Inductive sensors under the track must notice each pallet, but the pallet's edge is acetal. Put something there that they can see.

The edge piece has a blind hole from below, 12 mm across and 6 mm deep. The sensor's face is 18 mm wide and lies 1.35 mm below the pallet's underside as the pallet passes. What you fit must never stand out of the hole, even after a pallet has been dropped on a bench. It must stay in for good without glue, and it carries no load.

There are two in each pallet and eight pallets to a line: 192 a year. The hall is dry, though hands touch the pallets daily.

An inductive sensor responds best to mild steel, and a plain disc is enough. I turn it from free-cutting 11SMnPb30 bar, knurl it and part it off in one run, then zinc it against handling.

The disc is 12.1 mm across the knurl. The 0.1 mm oversize bites into the acetal and holds it without glue. A 0.5 mm chamfer on the leading end starts it straight.

It is 5 mm thick in a hole 6 mm deep. Pressed to the bottom, it lies 1 mm inside the pallet's underside, so nothing can strike it. The sensor then looks across 2.35 mm. The disc fills the hole's whole width, because it is already smaller than the sensor's face and any less area would shorten the sensing distance. That distance should be checked with the chosen sensor.

CAD program (CadQuery, mm):

```python
"""Sensor target."""

import cadquery as cq

TARGET, TARGET_PRESS, TARGET_THICK = 12, 0.1, 5  # knurled steel target under the pallet

radius = (TARGET + TARGET_PRESS) / 2

result = cq.Workplane("XY").circle(radius).extrude(TARGET_THICK).faces(">Z").edges().chamfer(0.5)
```
